A brass push rod, 10.92 mm across, slides up to 5.5 mm through a fixed brass column and needs a bearing at each end of it. The column's bore is 13 mm, and its ends lie 87 mm apart. Around the bore, each end face is flat out to at least 15.9 mm. The rod carries up to 860 N along its axis. In the worst case this enters at one side, 12 mm off the axis. Movement is slow, at room temperature and with occasional damp. Each actuator takes one at either end, so the year's need is 20.

Phosphor bronze runs well enough against a brass rod at slow speed, and a bush this size is quickly turned from bar.

The outside is 13.04 mm, a press fit in the 13 mm bore. Pressing closes the 11 mm inside by about 0.03 mm, which leaves the rod some 0.05 mm of play. A flange 15 mm across and 1 mm thick stops the bush at the column's end, so the fitter needs no depth gauge.

The body is 12 mm long, which puts the two bearing centres 75 mm apart. With 860 N at 12 mm off the axis, each bush takes 860 x 12/75 = 138 N. Over 11 x 12 mm that is about 1 MPa. A 0.3 mm chamfer leads the bush into its bore.

CAD program (CadQuery, mm):

```python
"""Rod bush."""

import cadquery as cq

EDGE = 0.3  # broken edges
PRESS = 0.04  # on a bush or ring that is pressed in
BUSH_D, BUSH_L, BUSH_FLANGE_D, BUSH_FLANGE_T = 13, 12, 15, 1
ROD_D = 11

fit = BUSH_D + PRESS
bush = (
    cq.Workplane("XZ")
    .moveTo(ROD_D / 2, -BUSH_L)
    .lineTo(fit / 2 - EDGE, -BUSH_L)
    .lineTo(fit / 2, -BUSH_L + EDGE)
    .lineTo(fit / 2, 0)
    .lineTo(BUSH_FLANGE_D / 2, 0)
    .lineTo(BUSH_FLANGE_D / 2, BUSH_FLANGE_T)
    .lineTo(ROD_D / 2 + EDGE, BUSH_FLANGE_T)
    .lineTo(ROD_D / 2, BUSH_FLANGE_T - EDGE)
    .close()
    .revolve(360, (0, 0, 0), (0, 1, 0))
)

result = bush
```
